Design the replaceable gripping face on the fixed jaw of a drill press vise. It stands on the vise's ground ways, against an upright iron seat that is about 118 mm wide and 39 mm high. Two M8 screws come through the seat 20 mm above the ways, 36 mm each side of centre, and stand 9 mm out of it. In the ways, an 8 mm wide groove runs along the foot of the seat, and work must not drop into it. Steel work is pressed on the face with up to 7 kN, at any height, and must find at least 110 mm of width and 40 mm of depth. Round bar of 5 to 10 mm must also be held, upright or lying, without rolling. Swarf and cutting oil are always present; 4,000 are needed a year.

Steel work would dent a soft face, so the plate is C45 flat bar, milled, hardened on its face and ground.

It is 12 mm thick. That covers the 8 mm groove and leaves 4 mm of foot on the ground ways. At 125 x 44.5 mm it stands past the casting at the sides and top, so work meets steel, not iron.

The M8 holes are tapped right through and opened to 12 mm at the face. The countersink keeps the thread below the hardened skin, and the screws end 3 mm under the surface.

Two 90° grooves hold round bar. The upright one, 8 mm wide, takes up to 11 mm on its flanks. The level one is 6 mm wide and sits 33 mm above the ways, clear of the countersinks; bars over 8.5 mm rest on its edges. Both roots are rounded to 0.8 mm, which lowers the risk of cracks in hardening.

The model, in CadQuery:

```python
"""Fixed plate. Its foot is at z = 0; the heights named _Z count from the vise's underside, 30 mm below the ways."""

import cadquery as cq

WAY_Z = 30
PLATE_W, PLATE_T, PLATE_TOP_Z = 125, 12, 74.5
PLATE_SCREW_PITCH, PLATE_SCREW_Z = 72, 50
UPRIGHT_V = 4
LEVEL_V, LEVEL_V_Z = 3, 63
V_ROOT_R = 0.8
PLATE_SINK_D = 12  # keeps the threads below the hardened skin
M8 = 8
SIDES = (-1, 1)


def plate_blank(foot):
    """A jaw plate with two tapped holes, which stands at the height foot; it grips at y = 0."""
    return (
        cq.Workplane("XY")
        .box(PLATE_W, PLATE_T, PLATE_TOP_Z - foot, centered=(True, False, False))
        .copyWorkplane(cq.Workplane("XZ"))
        .pushPoints([(s * PLATE_SCREW_PITCH / 2, PLATE_SCREW_Z - foot) for s in SIDES])
        .cskHole(M8, PLATE_SINK_D, 90)
    )


plate = plate_blank(WAY_Z)

# 90 degree V-grooves for round work
level = cq.Plane(origin=(-PLATE_W / 2, 0, LEVEL_V_Z - WAY_Z), xDir=(0, 0, -1), normal=(1, 0, 0))
for plane, depth in ((cq.Plane.XY(), UPRIGHT_V), (level, LEVEL_V)):
    vee = (
        cq.Workplane(plane)
        .polyline([(-depth, 0), (depth, 0), (0, depth)])
        .close()
        .extrude(PLATE_W)
        .edges(">Y")
        .fillet(V_ROOT_R)
    )
    plate = plate.cut(vee)

result = plate
```
